This part joins a strut's end to four ropes and a landing cap on a rolling robot. Datum: the tube's end and axis, heights outward.

- Tube: 31.75 mm outside, 0.9 mm wall. A 2 mm pin hole goes through one side, 13.5 mm behind the end, at bearing 0° or 180°.
- Four rope guides, 7 mm across, reaching 1 mm behind and 5.5 mm beyond their throats, which stand 13 mm out. At bearings ±45° they are 24.5 mm off axis, with ropes running back at 34° to the tube; at ±117°, 23.5 mm and 66°.
- The +45° and −117° ropes come up the bore and turn on 20 × 4 mm sheaves (9 mm pitch radius, 4.8 mm wide at the hub, 5 × 10 mm pins). The others end in 4 mm balls, 4.2 mm behind the throats.
- Cap: 54.5 mm bore, stepping in to 50 mm at 19.25 mm out, 60 mm outside, rim 5 mm behind the datum, domed inside to 31.5 mm out. At each rope an 11 mm wide notch runs from the rim to 16.5 mm out. Eight 2.2 mm tapping screws lie in the datum plane, 17° either side of each rope.
- 137 N a rope; 2.3 kN blows through the cap.
- Dry indoors; 60 a year.

Four sloping rope passages, two sheave slots and a tube socket in one piece would take many milling set-ups. At 60 a year, PA12 powder printing makes them without tooling.

The socket is 18 mm deep with 0.2 mm for glue all round, and a cross hole takes a 2 mm pin that fixes the bearing. All four ropes pull the hub onto the tube, so the tube's end carries them and the glue does not. The cap's blow lands on a 60 mm flange, 4 mm thick, backed by solid nylon inside it.

A 12 mm wide rib carries each rope. The sheave slots are 5 mm wide, which leaves 0.5 mm beside the wheel: too little for a 0.8 mm rope to drop in. But the hub has only 0.1 mm each side, and powder printing can stray by 0.3 mm. At 4.7 mm the hub won't enter; at 5.3 mm, with the hub against one wall, the gap beside the wheel is 5.3 − 4.4 = 0.9 mm and the rope can drop in. So gauge every slot: 4.9 mm must enter and 5.1 mm must not. File a tight slot, and shim the hub in a wide one. A sheave loads its pin with up to 262 N (2 × 137 × sin 73°). The pin bears on 2.5 mm of nylon each side, so 262 / (2 × 2.5 × 5) gives about 10 MPa. The balls pull into conical seats.

The part in FreeCAD (millimetres):

```python
"""Hub. A node is a strut's end. Its z runs outward along the tube's axis from the flange's outer face, 5 mm behind the tube's end."""

import FreeCAD as App
import Part
from FreeCAD import Vector
from math import cos, radians, sqrt

Y = Vector(0, 1, 0)
Z = Vector(0, 0, 1)
SIDES = (1, -1)
TUBE_D = 31.75
TUBE_R = TUBE_D / 2
PIN_D = 2
FLANGE_D, FLANGE_T = 60, 4
NECK_D, NECK_L = 42, 9
HUB_D, HUB_H, HUB_WALL, HUB_BORE = 54, 19, 2, 9
RIB_W, RIB_H, ANCHOR_RIB_R = 12, 24, 16  # one rib for each rope
SOCKET_END, HUB_FLOOR = 5, 8  # where the tube stops, and the floor above it
GLUE_GAP = 0.2
LEAD_IN = 0.5
PIN_Z = -FLANGE_T - NECK_L / 2
STEEP, FLAT = 45, 117  # bearings of the ropes round a node
OUTLET_AT, ANCHOR_AT = (STEEP, -FLAT), (-STEEP, FLAT)
WAYS, THROAT_Z = {STEEP: (34, 24.5), FLAT: (66, 23.5)}, 18  # a rope's slope to the tube, and the radius and height of its eyelet's throat
CAP_SCREW_Z = 5
CAP_SCREW_SPREAD = 17
CAP_SCREW_AT = [side * bearing + way * CAP_SCREW_SPREAD for bearing in (STEEP, FLAT) for side in SIDES for way in SIDES]
EYELET_D = 7
EYELET_BORE = 1.6
EYELET_BELL = 5.5
EYELET_LAND = 1
SHEAVE_D = 20
SHEAVE_PITCH_R = 9
SHEAVE_SLOT, SHEAVE_BACK, AXLE_D, AXLE_L = 5, 11, 5, 10  # the rope leaves the sheave this far behind the throat
TAPPING_PILOT = 1.7
BALL_D, BALL_BACK = 4, 4.2  # the anchor's ball, and how far behind the throat it sits


def radial(bearing, radius, z):
    """A place on a node whose z points outward."""
    return App.Placement(Vector(), App.Rotation(Z, bearing)) * App.Placement(Vector(radius, 0, z), App.Rotation(Y, 90))


def rope_way(bearing):
    """A place on a node at an eyelet's throat, whose z runs out along the rope."""
    slope, radius = WAYS[abs(bearing)]
    return App.Placement(Vector(), App.Rotation(Z, bearing)) * App.Placement(Vector(radius, 0, THROAT_Z), App.Rotation(Y, 180 - slope))


def sheave_place(bearing):
    """A place on a node in the middle of a sheave: y is its axle, x points outward from the tube's axis and z along it."""
    middle = rope_way(bearing).multVec(Vector(SHEAVE_PITCH_R, 0, -SHEAVE_BACK))
    return App.Placement(middle, App.Rotation(Z, bearing))


def put(place, *shapes):
    """Copies of the shapes, moved to a place."""
    return [shape.transformed(place.toMatrix()) for shape in shapes]


def turned(points):
    """A solid of revolution from (radius, z) points, with its seam at the low sheave."""
    outline = Part.makePolygon([Vector(r, 0, z) for r, z in points + points[:1]])
    return Part.Face(outline).revolve(Vector(), Z, 360).rotated(Vector(), Z, OUTLET_AT[1])


mouth, socket, room, bore = -FLANGE_T - NECK_L, TUBE_R + GLUE_GAP, HUB_D / 2 - HUB_WALL, HUB_BORE / 2
seat_r, ball_r = (EYELET_D + GLUE_GAP) / 2, BALL_D / 2 / cos(radians(30))
sheaves = [sheave_place(bearing) for bearing in OUTLET_AT]

# The hub as a full block up to the top of the ribs
part = turned([
    (0, SOCKET_END), (socket, SOCKET_END),
    (socket, mouth + LEAD_IN), (socket + LEAD_IN, mouth),
    (NECK_D / 2 - LEAD_IN, mouth), (NECK_D / 2, mouth + LEAD_IN),
    (NECK_D / 2, -FLANGE_T),
    (FLANGE_D / 2 - LEAD_IN, -FLANGE_T), (FLANGE_D / 2, -FLANGE_T + LEAD_IN),
    (FLANGE_D / 2, 0), (HUB_D / 2, 0), (HUB_D / 2, RIB_H), (0, RIB_H),
])

# A rib for each rope, with round cheeks for the high sheave
hollow = turned([
    (0, HUB_FLOOR), (room, HUB_FLOOR), (room, HUB_H), (HUB_D / 2 - LEAD_IN, HUB_H),
    (HUB_D / 2 + LEAD_IN, HUB_H - 2 * LEAD_IN), (HUB_D / 2 + LEAD_IN, RIB_H + 1), (0, RIB_H + 1),
])
for bearing in (*OUTLET_AT, *ANCHOR_AT):
    start = ANCHOR_RIB_R if bearing in ANCHOR_AT else 0
    rib = Part.makeBox(HUB_D, RIB_W, 2 * RIB_H, Vector(start, -RIB_W / 2, 0))
    hollow = hollow.cut(rib.rotated(Vector(), Z, bearing))
part = part.cut(hollow)
cheeks = Part.makeCylinder(SHEAVE_D / 2 + 1, RIB_W, Vector(0, -RIB_W / 2, 0), Y)
part = part.fuse(put(sheaves[0], cheeks)[0]).removeSplitter()

# The bore, broken at the socket's end
cuts = [turned([
    (0, SOCKET_END - LEAD_IN), (bore + 2 * LEAD_IN, SOCKET_END - LEAD_IN),
    (bore, SOCKET_END + LEAD_IN), (bore, 2 * RIB_H), (0, 2 * RIB_H),
])]

# A slot for each sheave, open at the top, and its axle's hole, which ends in a shoulder
slot_r, side = (SHEAVE_D + 1) / 2, -SHEAVE_SLOT / 2
arc = Part.Arc(Vector(-slot_r, side, 0), Vector(0, side, -slot_r), Vector(slot_r, side, 0)).toShape()
lines = Part.makePolygon([
    Vector(slot_r, side, 0), Vector(slot_r, side, RIB_H), Vector(-slot_r, side, RIB_H), Vector(-slot_r, side, 0),
])
slot = Part.Face(Part.Wire([arc] + lines.Edges)).extrude(Vector(0, SHEAVE_SLOT, 0))
for bearing, sheave in zip(OUTLET_AT, sheaves):
    shoulder = Vector(0, AXLE_L / 2, 0)
    cuts += put(
        sheave,
        slot,
        Part.makeCylinder((AXLE_D + GLUE_GAP) / 2, HUB_D, shoulder, -Y),
        Part.makeCylinder(AXLE_D / 2 - 0.5, RIB_W - AXLE_L, shoulder, Y),
    )
    cuts += put(rope_way(bearing), Part.makeCylinder(EYELET_BORE, SHEAVE_BACK, Vector(0, 0, -SHEAVE_BACK)))
# the low sheave's slot runs through the floor
floor_slot = Part.makeBox(socket, SHEAVE_SLOT, HUB_FLOOR - SOCKET_END, Vector(0, -SHEAVE_SLOT / 2, SOCKET_END))
cuts.append(floor_slot.rotated(Vector(), Z, OUTLET_AT[1]))

# Seats for the four eyelets, flared beyond them
for bearing in (*OUTLET_AT, *ANCHOR_AT):
    cuts += put(
        rope_way(bearing),
        Part.makeCylinder(seat_r, EYELET_LAND + EYELET_BELL, Vector(0, 0, -EYELET_LAND)),
        # the flare's seam faces away from the hub
        Part.makeCone(seat_r, seat_r + 3, 8, Vector(0, 0, EYELET_BELL)).rotated(Vector(), Z, 180),
    )

# Seats for the two anchor balls
for bearing in ANCHOR_AT:
    cuts += put(
        rope_way(bearing) * App.Placement(Vector(0, 0, -BALL_BACK), App.Rotation()),
        Part.makeCylinder(ball_r, 10, Vector(0, 0, -10)),
        Part.makeCone(ball_r, 1, (ball_r - 1) * sqrt(3)),
        Part.makeCylinder(1, BALL_BACK),
    )

for bearing in CAP_SCREW_AT:
    cuts += put(radial(bearing, HUB_D / 2, CAP_SCREW_Z), Part.makeCylinder(TAPPING_PILOT / 2, 8, Vector(0, 0, -8)))
cuts += put(radial(0, 0, PIN_Z), Part.makeCylinder(PIN_D / 2 + GLUE_GAP / 2, NECK_D + 2, Vector(0, 0, -NECK_D / 2 - 1)))

for tool in cuts:
    part = part.cut(tool)

result = part.removeSplitter()
Part.show(result)
```
